- Joins a ball valve to a fire robot's water manifold.
- Datum: the outer face of a manifold ear, 304 plate 4.76 mm thick and 92 mm wide, with a 50 mm water hole.
- Valve: G2 female thread, 18 mm deep, with a flat gasket at the bottom, 56 x 50 x 2 mm, squeezed to 1.6 mm. The gasket must stop the joint, not the valve's outer face.
- The valve's lever must point upward when the joint is tight.
- Water at 10 bar; the bore may not fall below 50 mm.
- A snagged hose pulls with 900 N, up to 27 degrees off the axis, 294 mm from the datum.
- Outdoors, wet. 120 a year.

The ear is 304, so the nipple is 304 too, turned from thick tube and welded on. Stainless also keeps the wet thread free of rust.

A 68 mm body, 24 mm long, stands on the ear. Beyond it come a relief, 56 mm across and 4 mm wide, and the G2 thread. The threaded end is 18.4 mm long. It reaches the squeezed gasket while the shoulder is still 2 mm off the valve, so the gasket always closes first.

The relief is the weakest section, with a 3 mm wall round the 50 mm bore. The hose's sideways pull bends it with about 110 N m, or 18 MPa. Water thrust and straight pull add some 7 MPa. That is low for 304.

A thread ends where it likes, so the nipple is tacked on with its valve screwed home and the lever upright.

The part in FreeCAD (millimetres):

```python
"""Manifold nipple. It is tacked with its valve screwed home, so that the lever stands up."""

import FreeCAD as App
import Part
from FreeCAD import Vector

WATER_D = 50
G2 = 59.6
G2_L = 18
G2_GAP = 1.6
G2_STAND = 2
STUB_L = G2_L - G2_GAP + G2_STAND
NIPPLE_L = 24
RELIEF_D, RELIEF_W, NIPPLE_D = 56, 4, 68


def half_section(points):
    """The (radius, z) section of a round piece, to revolve about Z."""
    corners = [Vector(r, 0, z) for r, z in points]
    return Part.Face(Part.makePolygon(corners + corners[:1]))


def stub(z, way):
    """G2 male, ISO 228, on a shoulder at z; the joint stops on the flat gasket at its end face, not on the shoulder."""
    return [(RELIEF_D / 2, z), (RELIEF_D / 2, z + way * RELIEF_W), (G2 / 2, z + way * RELIEF_W),
            (G2 / 2, z + way * (STUB_L - 1.5)), (G2 / 2 - 1.5, z + way * STUB_L),
            (WATER_D / 2, z + way * STUB_L)]


section = half_section([(WATER_D / 2, 0),
                        (NIPPLE_D / 2 - 0.5, 0), (NIPPLE_D / 2, 0.5),
                        (NIPPLE_D / 2, NIPPLE_L - 1), (NIPPLE_D / 2 - 1, NIPPLE_L),
                        *stub(NIPPLE_L, 1)])

result = section.revolve(Vector(0, 0, 0), Vector(0, 0, 1), 360)
Part.show(result)
```
